An M5 wing screw locks a drone's folding arm. This piece sits under the screw's head, draws the arm's tongue home and presses it down. Heights are from the tongue's top, on the screw's axis.

- Tongue: a 5.5 mm hole with a 60° seat, 8 wide at height 0. Both are centred 0.06 off the screw's axis, toward the arm's tip, so that the cone pulls the joint shut.
- Fixed lug above it: from 0.1 to 8.1 high, with an 8 mm bore that guides the piece.
- The screw's head is 10 mm across. Its force must reach the tongue and not the lug.
- Hand tightening to 1 N m gives about 1,000 N.
- The piece comes out with the screw at every folding, and must not drop into the grass.
- Rain and grit; 360 a year.

Everything about this piece is round, so it is turned, from 303 stainless steel, which cuts cleanly and doesn't rust in a joint that is opened at every flight. It is passivated.

The shank is 7.96 mm across, 0.04 under its bore, so it slides yet still guides. It is 9 mm long from the seat's mouth, which leaves the top about 0.9 mm proud of the lug. The wing screw therefore presses on this piece alone.

Below, a 60° cone runs down to 6 mm. The 5 mm bore is an M5 thread, and permanent thread locker fixes the piece to the screw, so the two lift out together.

The shank's ring has 30 mm² of metal: 1,000 N gives 33 MPa.

CAD program (CadQuery, mm):

```python
"""Lock cone. z = 0 is its top, under the screw's head, 9 mm above the tongue's top.

LOCK_HEAD_Z, LOCK_LUG_Z and TONGUE_TOP are heights above the arm tube's axis.
"""

from math import radians, tan
import cadquery as cq

M5 = 5
EDGE = 0.3
PIN_PLAY = 0.04
LOCK_HEAD_Z = 18.4
LOCK_LUG_Z = 9.5
CONE_D, CONE_TIP_D, CONE_ANGLE = 8, 6, 60
TONGUE_TOP = LOCK_LUG_Z - 0.1

CONE_R, CONE_SHANK = (CONE_D - PIN_PLAY) / 2, LOCK_HEAD_Z - TONGUE_TOP
CONE_L = CONE_SHANK + (CONE_R - CONE_TIP_D / 2) / tan(radians(CONE_ANGLE / 2))

# half outline, as (radius, z), from the bore outwards
result = (
    cq.Workplane("XZ")
    .polyline([
        (M5 / 2, -CONE_L),
        (CONE_TIP_D / 2, -CONE_L),
        (CONE_R, -CONE_SHANK),
        (CONE_R, -EDGE),
        (CONE_R - EDGE, 0),
        (M5 / 2, 0),
    ])
    .close()
    .revolve(360, (0, 0, 0), (0, 1, 0))
)
```
